This piece closes the underside of an indoor transport robot and carries its 19 kg battery, over bumps that can triple that weight; x runs forward from the drive axle, y from the centreline, z up from the ground. Two walls stand on it at z 48, y ±85 to ±95, threaded M5 at x -246, -175, -66, 68 and 159; the battery's runners (366 × 30, y ±65) take M4 at x -268, -118 and 32, its guides M4 at x -276, y ±100, and a charging block below takes M4 at x -277 and -241, y 0, with live terminals at x -283 and -243, y ±29. At the rear it holds four 12 mm sonar barrels facing back at x -298, y ±113, z 85 and 120, and offers the door's magnets two pads at x -298, y ±141, z 100, turned 26 degrees outward and 6 down; 800 a year, dry rooms.

Magnets have to hold on it, so it is steel: 2.5 mm DC01, lasered, bent and zinc-plated. The runners lie only 25 mm inside the wall screws. Three times the battery's weight gives 280 N × 25 mm = 7 N m a side, about 18 MPa over the runner's length, so the sheet needs no ribs.

Towards the rear the sheet widens into two ears, 312 mm across. Each ear has two tabs folded up from it. One is 24 mm wide with both sonar holes, and the other is 20 mm wide, turned square to the door's magnet, with a hole for its pin. That saves four brackets and their screws.

Two windows of 71 × 34 mm keep the sheet at least 4 mm clear of the live terminals. M4 threads in 2.5 mm sheet would be short, so runners, guides and block screw into clinch nuts. The walls have their own threads and need only ten clearance holes.

CAD program (CadQuery, mm):

```python
"""Floor. Its two ears carry the sonar and the foot of the battery door."""

import math
import cadquery as cq

SKIN = 3
WAIST, BOW = 198, 950  # the ends reach furthest at this height, and are bowed to this radius
REAR = dict(way=-1, nose=343, axis=10)
MAGNET_T = 4
PEG_HOLE = 6.5
PLATE = 10
STEEL = 2.5
BAY_Y = 85
FLOOR_Z = 48
WALL_REAR = -266
WALL_Y, WALL_MID = BAY_Y + PLATE, BAY_Y + PLATE / 2
FOOT_X = 168
FLOOR_REAR, EAR_X, EAR_TIP = -302, -256, (-270, 156)
RUNNER = (366, 30, 8)
RUNNER_Y = 65
BLOCK_X = -263
CONTACT_Y = 29
SONAR_X = -298
SONAR_Y = 113
SONAR_Z = (85, 120)
SONAR_D = 12
CLINCH_HOLE = 5.4
CLEARANCE = {2.9: 3.4, 3: 3.4, 4: 4.5, 5: 5.5, 6: 6.6, 8: 9}
UP = (0, 0, 1)
BACK = (-1, 0, 0)
SIDES = (1, -1)  # left, right


def bow_radius(end, z):
    return end["nose"] - end["axis"] - BOW + math.sqrt(BOW**2 - (z - WAIST) ** 2)


def end_seat(end, degrees, z):
    """Where a magnet meets the inside of an end skin; its z points outward."""
    radius, lean = bow_radius(end, z) - SKIN - 0.1, math.asin((z - WAIST) / BOW)
    x, y = math.cos(math.radians(degrees)), math.sin(math.radians(degrees))
    return cq.Plane(
        (end["way"] * (end["axis"] + radius * x), radius * y, z),
        (-end["way"] * y, x, 0),
        (end["way"] * x * math.cos(lean), y * math.cos(lean), math.sin(lean)),
    )


DOOR_SEATS = [end_seat(REAR, s * 26, 100) for s in SIDES]
SONARS = [cq.Plane((SONAR_X, s * SONAR_Y, z), (0, 1, 0), BACK) for s in SIDES for z in SONAR_Z]
FLOOR_SCREWS = [(x, s * WALL_MID) for s in SIDES for x in (-246, -175, -66, 68, 159)]
RUNNER_SCREWS = [(FLOOR_REAR + 1 + RUNNER[0] / 2 + x, s * RUNNER_Y) for s in SIDES for x in (-150, 0, 150)]
GUIDE_SCREWS = [(WALL_REAR - 10, s * (BAY_Y + 15)) for s in SIDES]
BLOCK_SCREWS = [(BLOCK_X + x, 0) for x in (-14, 22)]
FLOOR_NUTS = RUNNER_SCREWS + BLOCK_SCREWS + GUIDE_SCREWS


def bore(place, d, top, bottom):
    """A round hole from top to bottom, measured along the place's z."""
    return cq.Workplane(place).workplane(offset=bottom).circle(d / 2).extrude(top - bottom)


def tab(face, level, t, width, past=13):
    """A tab, bent up from a level sheet, whose outside lies in the plane face."""
    out = cq.Vector(face.zDir.x, face.zDir.y, 0)
    middle, lean = face.origin - face.zDir * (t / 2), -face.zDir.z / out.Length
    knee = (level - middle.z) * lean
    tip_x, tip_z = past * lean, middle.z + past
    section = cq.Plane((middle.x, middle.y, 0), out, out.cross(cq.Vector(*UP)))

    rise = cq.Vector(lean, 1, 0).normalized()
    dx, dz = rise.y * t / 2, rise.x * t / 2
    mitre = dx / (1 + rise.x)
    inside = (knee - mitre, level + t / 2)
    outside = (knee + mitre, level - t / 2)
    body = (
        cq.Workplane(section)
        .workplane(offset=-width / 2)
        .polyline([
            (knee - 28, level - t / 2),
            outside,
            (tip_x + dx, tip_z - dz),
            (tip_x - dx, tip_z + dz),
            inside,
            (knee - 28, level + t / 2),
        ])
        .close()
        .extrude(width)
    )
    for corner, radius in ((inside, t), (outside, 2 * t)):
        point = section.toWorldCoords(corner).toTuple()
        body = body.edges(cq.selectors.NearestToPointSelector(point)).fillet(radius)
    return body


def magnet_tab(seat, level, t, width=30):
    face = cq.Workplane(seat).workplane(offset=-MAGNET_T).plane
    return tab(face, level, t, width).cut(bore(seat, PEG_HOLE, 0.5 - MAGNET_T, -MAGNET_T - t - 0.5))


def mirrored(points):
    """An outline from its half on the +y side."""
    return [*points, *[(x, -y) for x, y in points[::-1]]]


underside = cq.Plane((0, 0, FLOOR_Z - STEEL), (1, 0, 0), UP)

floor = (
    cq.Workplane(underside)
    .polyline(mirrored([
        (FOOT_X - 2, WALL_Y), (EAR_X + 16, WALL_Y), (EAR_X, WALL_Y + 16), (EAR_X, EAR_TIP[1]), EAR_TIP,
        (SONAR_X + 12, SONAR_Y + 14), (SONAR_X + 8, SONAR_Y - 16), (FLOOR_REAR, BAY_Y + 5),
    ]))
    .close()
    .extrude(STEEL)
)
windows = (
    cq.Workplane(underside)
    .pushPoints([(BLOCK_X + 6.5, s * CONTACT_Y) for s in SIDES])
    .rect(71, 34)
    .extrude(STEEL)
    .edges("|Z")
    .fillet(5)
)
floor = floor.cut(windows)

for seat, sonar in zip(DOOR_SEATS, SONARS[1::2]):
    floor = floor.union(magnet_tab(seat, FLOOR_Z - STEEL / 2, STEEL, 20))
    floor = floor.union(tab(sonar, FLOOR_Z - STEEL / 2, STEEL, 2 * SONAR_D))
for sonar in SONARS:
    floor = floor.cut(bore(sonar, SONAR_D + 0.5, 1, -STEEL - 1))

for places, d in ((FLOOR_SCREWS, CLEARANCE[5]), (FLOOR_NUTS, CLINCH_HOLE)):
    floor = floor.cut(cq.Workplane(underside).pushPoints(places).circle(d / 2).extrude(STEEL))

result = floor
```
